Needed: a fixed catch inside a sheet steel housing, for the quarter-turn lock of its front door.

- Datum: the inner face of the housing's side wall (x = 0, positive into the housing), the door's outer face (depth 0) and the lock's height (z = 0).
- The wall is 1.5 mm steel.
- The door's edge flange, 1.5 mm thick, lies from x = 2.5 to 4 mm and ends at depth 12 mm. The door must come to rest there.
- The lock's axis is at x = 23.5 mm. Its cam reaches 20 mm toward the wall, 16 mm wide, with its front at depth 16 mm.
- A hand may pull the locked door with 40 N.
- Food powder in the air; the inside is wiped daily.
- 200 a year.

Door stop and lock catch can be the same piece, since the flange ends at depth 12 and the cam turns at 16. A 3 mm plate fills that space and leaves the cam 1 mm of play.

It stands 8.5 mm out from the wall. That covers the whole flange, and the cam's tip, at x = 3.5, laps it by 5 mm. Further out it would only narrow the way in.

The plate is 100 mm high, centred on the lock, so the door's edge rests on a length of it and the weld to the thin wall is long. At 40 N the stress is negligible, even if only a strip as wide as the cam carries it: 40 x 8.5 / 24 mm³ = 14 MPa.

A flat plate of DC01, laser cut, needs no bend or hole. It is coated with the housing after welding.

Its two free corners are rounded to 5 mm. Square ones would stand 8.5 mm out from the wall, and a hand that wipes the inside could catch on them.

CAD program (CadQuery, mm):

```python
"""Front keeper. The door shuts on it, and the lock's cam goes behind it.

It is drawn where it stands in the product: the wall's inner face is x = 328.5, with the housing's inside toward -x;
the door's outer face is y = 150, with depth along +y; the lock's height is z = 1450."""

import cadquery as cq

SHEET = 1.5
PLATE = 3
TOPPING_X1 = 330
TOPPING_Y0 = 150
KEY_Z = 1450
KEY_FRONT_X = 305
FRONT_DEEP = 12
SHORT_CAM_REACH = 20

x0 = KEY_FRONT_X + SHORT_CAM_REACH - 5
x1 = TOPPING_X1 - SHEET

keeper = (
    cq.Workplane("XY")
    .box(x1 - x0, PLATE, 100, centered=(False, False, True))
    .translate((x0, TOPPING_Y0 + FRONT_DEEP, KEY_Z))
    .edges("|Y")
    .edges("<X")
    .fillet(5)  # the free corners, for the hand that wipes the inside
)

result = keeper
```
